- Finger key on top of a robot vacuum cleaner; it passes a push to a switch below. Two per robot, 600,000 a year.
- Datum: centre of the round key group; depths run down from the panel's top face.
- Panel: 1.8 mm thick. The opening is half a ring, radii 18.6 to 28 mm, ending 0.6 mm short of the diameter.
- Switch plunger: 23.3 mm from the centre, top at 8.3 mm depth, under a 4 mm hole that runs from 6.0 to 8.5 mm depth. It clicks after 0.3 mm at 1.6 N.
- A fixed stop ring, radii 27.5 to 29 mm, lies at 3.9 mm depth for hard pushes.
- The round button inside the ring reaches radius 18.2 mm below the panel. Outside, the room is free to radius 32 mm.
- The key must not fall out when the robot is turned over, and must sit flush.

The key has to move 0.3 mm freely and survive a thumb that pushes much harder. I mould it in ABS with a straight pull and paint it silver, leaving 0.25 mm round it in the opening.

A 1.2 mm flange reaches radius 29.35 mm, so it catches 1.35 mm under the panel. It runs along the outer edge only, because the neighbouring button's rim fills the room inside. With the key level it hangs 0.3 mm below the panel, so the key never preloads the switch. The switch clicks and bottoms after 0.3 mm. If a hard push bends things by a further 0.17 mm, the flange lands on the stop ring, which then shares the load.

A 3.6 mm stem runs down to the plunger through the 4 mm hole. A dimple 3 mm across and 0.2 mm deep marks the spot above the stem. The gate sits on the flange, out of sight.

Under each end the flange has a foot 0.6 mm high and 2 mm wide, which stands on the stop ring. Without feet the key rests on the plunger alone, 23.3 mm from the centre, but its centre of gravity lies only about 16 mm out, so it tips and both ends sink 0.6 mm, onto the stop ring. With them it stands level on two feet and the plunger, sits flush, and hinges on the feet when pushed. The stem can go down 0.6 x 20.45 / 26.15 = 0.47 mm before the flange lands, 0.17 mm past the click. A push right above a foot doesn't reach the switch; the dimple shows where to press.

The model, in FreeCAD:

```python
"""Ring key. z runs up, and the panel's top face lies at z = 86."""

import math

import FreeCAD as App
import Part
from FreeCAD import Vector

DRAFT = 0.6
TOP_Z = 86
SKIN = 1.8
RING_IN, RING_OUT = 18.6, 28
KEY_STEMS = [(0, 0), (0, -23.3), (0, 23.3)]
KEY_FLOAT = 0.3
KEY_FLANGE_Z, KEY_FOOT_Z = TOP_Z - SKIN - KEY_FLOAT - 1.2, 77.7  # undersides of the flange and of the stem
STOP_Z = 82.1  # top of the stop ring


def half_ring(r_in, r_out, z0, z1, gap):
    height = z1 - z0
    base = Vector(0, 0, z0)
    ring = Part.makeCylinder(r_out, height, base).cut(Part.makeCylinder(r_in, height, base))
    return ring.common(Part.makeBox(80, 40 - 0.6 - gap, height, Vector(-40, -40, z0)))


under = TOP_Z - SKIN - KEY_FLOAT
gap = 0.25
x, y = KEY_STEMS[1]

key = half_ring(RING_IN + gap, RING_OUT - gap, under, TOP_Z, gap)
flange = half_ring(RING_OUT - 1.7, RING_OUT - gap + 1.6, STOP_Z, under, gap)
# leaves a foot 2 wide under each end, which stands on the stop ring
flange = flange.cut(Part.makeBox(80, 40 - 2.85, KEY_FLANGE_Z - STOP_Z, Vector(-40, -40, STOP_Z)))

stem_height = under - KEY_FOOT_Z
stem_foot_r = 3.6 / 2 - stem_height * math.tan(math.radians(DRAFT))
stem = Part.makeCone(stem_foot_r, 3.6 / 2, stem_height, Vector(x, y, KEY_FOOT_Z))

part = key.fuse([flange, stem]).removeSplitter()
part = part.cut(Part.makeCylinder(3 / 2, 0.2, Vector(x, y, TOP_Z - 0.2)))  # dimple for the fingertip

result = part
Part.show(result)
```
